A chain drive runs in oil inside the hollow side of a flail head. A cover, flush with the 10 mm outer plate, closes the service opening. Design the seat behind that plate which the cover is screwed to.

Places are forward and up from the rotor axis, in mm.
- The cover's edge keeps 120 from the rotor axis and 105 from (-572, 498). Its third corner is at (-678, 303), radius 15.
- Eight M8 x 20 screws, put in with sealing threadlocker, lie on that edge: (-676, 500), (-515, 586), (-255, 370), (40, 123), (110, -48), (-85, -88), (-378, 105), (-675, 310).
- Cover 8 thick, gasket 2 when squeezed.
- The plate's opening is 2.5 wider than the cover, and 17.5 in radius round each screw.
- The chain sweeps 105 round the rotor axis and reaches into the seat's plane.
- Oil-tight, under constant vibration. 80 a year.

The seat is one closed ring, since every joint in it would be a place to leak. It follows the cover's edge, 12 mm inside it and 21 mm outside.

The chain sets the inner figure: 120 - 12 = 108 mm from the rotor axis, 3 mm clear of the chain's sweep. The straight lower edge passes slightly closer, at 107.3 mm, which leaves 2.3 mm. The outer figure comes from the opening. Round the screws that reaches 17.5 mm, so 21 mm still laps at least 2.5 mm behind the plate, and 18.5 mm elsewhere, for a tight weld all the way round.

Thickness is 8 mm. Cover and gasket use 10 mm of each screw, and the rest fills the ring's thread for a full diameter. The tapped holes open into the oil, so the threadlocker has to seal each thread as well as hold it against vibration.

S355 welds and taps easily, and the armour in front protects it. The ring is laser-cut, then drilled and tapped, and painted after welding.

The model, in CadQuery:

```python
"""Cover ring. Places count from the machine's origin, x forward and z up; the rotor axis is at ROTOR."""

from math import cos, radians, sin, tan
import cadquery as cq


def step(point, length, angle):
    """The point that lies length away, at angle above the first axis."""
    return point[0] + length * cos(radians(angle)), point[1] + length * sin(radians(angle))


def around(centre, r, start, end):
    """Two rounded corners that lead an outline round a circle from one angle to another."""
    quarter = (end - start) / 4
    return [(*step(centre, r / cos(radians(quarter)), a), round(0.92 * r)) for a in (start + quarter, end - quarter)]


ARMOUR = 8
ROTOR = (2290, 285)
CHEEK_COVER = [(1612, 588, 15), *around(ROTOR, 120, -123, 50), *around((1718, 783), 105, 50, 180)]
CHEEK_SCREWS = [(1614, 785), (1775, 871), (2035, 655), (2330, 408), (2400, 237), (2205, 197), (1912, 390), (1615, 595)]


def outline(corners):
    """The closed outline, its corners rounded as they say."""
    spots = [cq.Vector(x, y) for x, y, _ in corners]
    wire = cq.Workplane("XZ")
    for k, (_, _, r) in enumerate(corners):
        here = spots[k]
        back, on = ((spots[(k + i) % len(spots)] - here).normalized() for i in (-1, 1))
        half = back.getAngle(on) / 2
        start, end = here + back * (r / tan(half)), here + on * (r / tan(half))
        crown = here + (back + on).normalized() * (r / sin(half) - r)
        wire = wire.lineTo(start.x, start.y) if k else wire.moveTo(start.x, start.y)
        wire = wire.threePointArc((crown.x, crown.y), (end.x, end.y))
    return wire.close()


plate = outline(CHEEK_COVER).offset2D(21).extrude(ARMOUR / 2, both=True)
opening = outline(CHEEK_COVER).offset2D(-12).extrude(ARMOUR / 2, both=True)
screws = cq.Workplane("XZ").pushPoints(CHEEK_SCREWS).circle(8 / 2).extrude(ARMOUR / 2, both=True)

result = plate.cut(opening).cut(screws)
```
